Job: hold an upright stainless tube, 76.2 mm across with a 1.6 mm wall, between two side plates, and tie those plates together. The tube is pushed in endways at assembly, then must stay put, and must come out again for cleaning.

All sizes are from the tube's axis, with the rear positive. The plates' inner faces are 50 mm to each side. Each has a level groove 20.1 mm wide and 1.5 mm deep. The left groove serves from −80 to +46 mm, the right one only from −80 to −20. M6 screws come through the left plate at −70, −38 and +38 mm, and through the right plate at −70 and −38. The right plate also has an 11 mm key hole at +57. All are at the groove's mid-height. Behind, there is room to +190 mm.

Load: a stalled blade can push the tube rearward with 643 N. Wet surroundings. Ten a year.

The tube has to slide in and then be gripped without dents, so the block is a split clamp. It is milled from 6061 and bored whole to 76.5 mm, then slit. Closing 0.3 mm of play takes 0.94 mm off the circumference, and the 2 mm slit has that to give.

An M6 pinch screw crosses a 40 mm wide lug at +57 mm, in line with the key hole. For the clamp to close, one jaw must move. The right side therefore fills its groove only in front, then steps in to 48.5 mm, which leaves 1.5 mm to the plate. The left side is seated along its whole length.

The block is 103 mm wide over the seats and 20 mm thick, so the grooves set its height and the screws hold it along them. Five M6 threads, 19 mm deep, go in from the sides where the bore curves away from them. The 643 N comes to about 130 N a screw.

The model, in CadQuery:

```python
"""Barrel block."""

import cadquery as cq

PITCH = {3: 0.5, 4: 0.7, 5: 0.8, 6: 1, 8: 1.25, 10: 1.5, 12: 1.75}
LEAD_IN = 0.5
INNER = 50
SEAT_DEPTH = 1.5
SEAT_R = 5.5
SPAN = 2 * (INNER + SEAT_DEPTH)
BLOCK_THREAD = 19
BLOCK_SCREWS = (-70, -38, 38)
BLOCK_T, BLOCK_FRONT, BLOCK_BACK, BLOCK_BORE = 20, -80, 46, 76.5
JAW_X, JAW_ROOT, JAW_RAMP = 48.5, -20, 8  # the right jaw stands clear of the side plate, so that the pinch screw can draw it in
LUG_W, LUG_END, PINCH_Y, PINCH_HOLE, SLIT = 40, 66, 57, 7, 2


def pegs(x, ys, way, d, length):
    """Round bosses that start at x and run along way (1 or -1 in x)."""
    return (
        cq.Workplane("YZ", origin=(x, 0, 0))
        .pushPoints([(y, 0) for y in ys])
        .circle(d / 2)
        .extrude(way * length)
    )


def tapped(x, ys, way, d, depth, pitches=3):
    """Blind threads, with the core drilled some pitches deeper."""
    core = pegs(x, ys, way, d - PITCH[d], depth + pitches * PITCH[d])
    return pegs(x, ys, way, d, depth).union(core)


def block_blank():
    half, lug = SPAN / 2, LUG_W / 2
    near = cq.selectors.NearestToPointSelector
    return (
        cq.Workplane("XY", origin=(0, 0, -BLOCK_T / 2))
        .polyline([
            (-half, BLOCK_FRONT), (half, BLOCK_FRONT), (half, JAW_ROOT - JAW_RAMP), (JAW_X, JAW_ROOT), (JAW_X, BLOCK_BACK),
            (lug, BLOCK_BACK), (lug, LUG_END), (-lug, LUG_END), (-lug, BLOCK_BACK), (-half, BLOCK_BACK),
        ])
        .close()
        .extrude(BLOCK_T)
        .edges(near((JAW_X, JAW_ROOT, 0)) + near((lug, BLOCK_BACK, 0)) + near((-lug, BLOCK_BACK, 0)))
        .fillet(SEAT_R)
    )


result = (
    block_blank()
    .faces(">Z").workplane(origin=(0, 0, 0))
    .hole(BLOCK_BORE)
    .edges(cq.selectors.RadiusNthSelector(-1))
    .chamfer(LEAD_IN)
    .cut(cq.Workplane("XY").box(SLIT, LUG_END, BLOCK_T, centered=(True, False, True)))
    .cut(pegs(0, [PINCH_Y], 1, PINCH_HOLE, LUG_W / 2))
    .cut(pegs(0, [PINCH_Y], -1, 6, LUG_W / 2))
    .cut(tapped(-SPAN / 2, BLOCK_SCREWS, 1, 6, BLOCK_THREAD))
    .cut(tapped(SPAN / 2, [y for y in BLOCK_SCREWS if y < JAW_ROOT], -1, 6, BLOCK_THREAD))
)
```
